The hub joins two folding blades to the gear that turns them, on a small quadcopter. Heights are from the end of the gear's stem, z = 0.

The stem is 5.0 mm round with flats 3.8 apart over its last 4.0 mm, and has a 1.35 mm hole in its end, 4.3 deep. A fixed cap below tops out at z = -4.3. The blades pivot 6.7 mm each side of the axis. Their eyes are 7.0 mm across, run out into straight necks 7.1 mm wide, and work between z = 0.6 and a top plate at z = 3.0. The pivot pins have a 2.6 mm shoulder that stands on the hub at z = 0.6 and fits the plate's holes up to z = 4.1, and a 1.8 mm tail whose end is rolled out to 2.8 mm at z = -1.4.

A blade must swing 90° each way and then stop. Each one pulls outward with 16 N; lift is 0.75 N and torque up to 11 mN m. Users replace the propeller with a screwdriver. Yearly need: 200,000.

Torque, lift and blade pull all meet in this piece, but they are small. If the hub alone held a pin's 16 N, which pulls 2.2 mm above the middle of its hole, the hole's edge would see 16 / (1.8 x 2.0) + 6 x 16 x 2.2 / (1.8 x 2.0²) = 34 MPa, too near the yield of ABS at about 40. But the plate holds the pin's upper end, 3.95 mm above that middle, so the hub takes 16 x (3.95 - 2.2) / 3.95 = 7.1 N, and its hole sees 7.1 / (1.8 x 2.0) = 2.0 MPa. ABS carries that, and moulding gives the shaped socket at no extra work.

The socket copies the stem's flats, so torque doesn't rely on the screw. A 1.2 mm floor closes it over the stem's end. One 1.7 x 5 self-tapping screw goes through the floor into the stem, with its head in a 3.6 mm counterbore, and releases the whole propeller.

Between the blades stands a column 5.9 x 7.0 mm up to the top plate. It clears the eyes by 0.25 mm, and its corners stop the blades at 93° either way. The pins' tails are rolled over inside 3.4 mm wells, clear of the cap below.

Pockets in both sides thin the plastic between socket and wells, at the price of two slides.

CAD program (FreeCAD, mm):

```python
"""Hub. The end of the stem, z = 0 in the brief, is at z = 21.6 here."""

import math
import FreeCAD as App
import Part
from FreeCAD import Vector

WALL = 1.3
THIN = 1.2
DRAFT = 0.6
CLEAR_D = 1.9
HEAD_BORE = 3.6
STEM_D, STEM_FLATS, STEM_TOP = 5, 3.8, 21.6
PIVOT_X, HUB_W = 6.7, 7.2
HUB_Z = 17.9
HUB_BASE_L = 11
HUB_EDGE = 21
HUB_DECK = 22.2
HUB_TOP = 24.6
HUB_POCKET = (4, 20.1, 2, 2.2, 1.6)  # x, z, length, height, depth
HUB_RIB = (2.3, 3.4)  # y and diameter of the round rib on each side
PIN_TAIL_D = 1.8
PIN_FOOT = 20.2
RIVET_WELL_D = 3.4
EYE_PLAY = 0.25
EYE_R = 3.5


def tan(degrees):
    return math.tan(math.radians(degrees))


def sketch(oblong, z=0.0, inset=0.0):
    """A level wire round an oblong (length, width, radius), drawn in all round by inset."""
    length, width, radius = oblong
    x, y = length / 2 - inset, width / 2 - inset
    signs = ((-1, -1), (1, -1), (1, 1), (-1, 1))
    if not radius:
        points = [Vector(i * x, j * y, z) for i, j in signs]
        return Part.makePolygon(points + points[:1])
    radius -= inset
    reach = radius * (1 - math.sqrt(0.5))
    bends, edges = [], []
    for i, j in signs:
        start, end = Vector(i * x, j * (y - radius), z), Vector(i * (x - radius), j * y, z)
        if i != j:
            start, end = end, start
        bends.append((start, Vector(i * (x - reach), j * (y - reach), z), end))
    for (start, middle, end), after in zip(bends, bends[1:] + bends[:1]):
        edges.append(Part.Arc(start, middle, end).toShape())
        edges.append(Part.LineSegment(end, after[0]).toShape())
    return Part.Wire(edges)


def drafted(oblong, tip, root):
    """A pad, rib or pocket that has its outline at the height tip and widens toward root."""
    return Part.makeLoft([sketch(oblong, tip), sketch(oblong, root, -abs(root - tip) * tan(DRAFT))], True, True)


def boss(spots, tip, root, d):
    """Round bosses or bores that are d across at the height tip and widen toward root."""
    (z0, r0), (z1, r1) = sorted([(tip, d / 2), (root, d / 2 + abs(root - tip) * tan(DRAFT))])
    return [Part.makeCone(r0, r1, z1 - z0, Vector(x, y, z0)) for x, y in spots]


def straight(spots, z0, z1, d):
    """Pin holes and seats, which have no draft."""
    return [Part.makeCylinder(d / 2, abs(z1 - z0), Vector(x, y, min(z0, z1))) for x, y in spots]


def screw_seat(spots, seat, mouth):
    """A counterbore from mouth to the seat of a screw's head, and the shank's hole beyond it."""
    shank_end = seat + math.copysign(WALL + 0.1, seat - mouth)
    return boss(spots, seat, mouth, HEAD_BORE) + straight(spots, seat, shank_end, CLEAR_D)


HUB = (2 * PIVOT_X + HUB_W, HUB_W, HUB_W / 2 - 0.05)
PIVOTS, HUB_RIBS = [(PIVOT_X, 0), (-PIVOT_X, 0)], [(0, HUB_RIB[0]), (0, -HUB_RIB[0])]


def hub_pockets(side, reach=3.0):
    x, z, length, height, depth = HUB_POCKET
    pockets = []
    for at in (x, -x):
        face = Part.Face(sketch((length, height, 0.4)))
        face.rotate(Vector(0, 0, 0), Vector(1, 0, 0), 90)
        face.translate(Vector(at, side * (HUB_W / 2 - depth), z))
        pockets.append(face.extrude(Vector(0, side * reach, 0)))
    return pockets


def make_hub():
    foot = (HUB_BASE_L, HUB_W - 0.2, HUB_W / 2 - 0.15)
    hub = Part.makeLoft(
        [sketch(foot, HUB_Z), sketch(foot, HUB_Z + 0.9, -0.04), sketch(HUB, HUB_EDGE), sketch(HUB, HUB_DECK, 0.03)],
        True,
        True,
    )
    pad = (2 * (PIVOT_X - EYE_R - EYE_PLAY), HUB_W - 0.16, 0)
    hub = hub.fuse(drafted(pad, HUB_TOP, HUB_DECK - 0.2)).removeSplitter()  # its corners stop the blades
    for end in (HUB_Z, HUB_TOP):
        ribs = boss(HUB_RIBS, end, HUB_EDGE, HUB_RIB[1] - 2 * abs(end - HUB_EDGE) * tan(DRAFT))
        hub = hub.multiFuse(ribs).removeSplitter()

    stem = boss([(0, 0)], STEM_TOP, HUB_Z - 0.5, STEM_D - 0.05)[0]
    cuts = [stem.common(drafted((7, STEM_FLATS, 0), STEM_TOP, HUB_Z - 0.5))]
    cuts += screw_seat([(0, 0)], STEM_TOP + THIN, HUB_TOP + 1)
    cuts += straight(PIVOTS, HUB_Z, HUB_DECK, PIN_TAIL_D + 0.05)
    cuts += boss(PIVOTS, PIN_FOOT, HUB_Z, RIVET_WELL_D)
    for side in (1, -1):
        cuts += hub_pockets(side)
    for tool in cuts:
        hub = hub.cut(tool)
    return hub.removeSplitter()


result = make_hub()
Part.show(result)
```
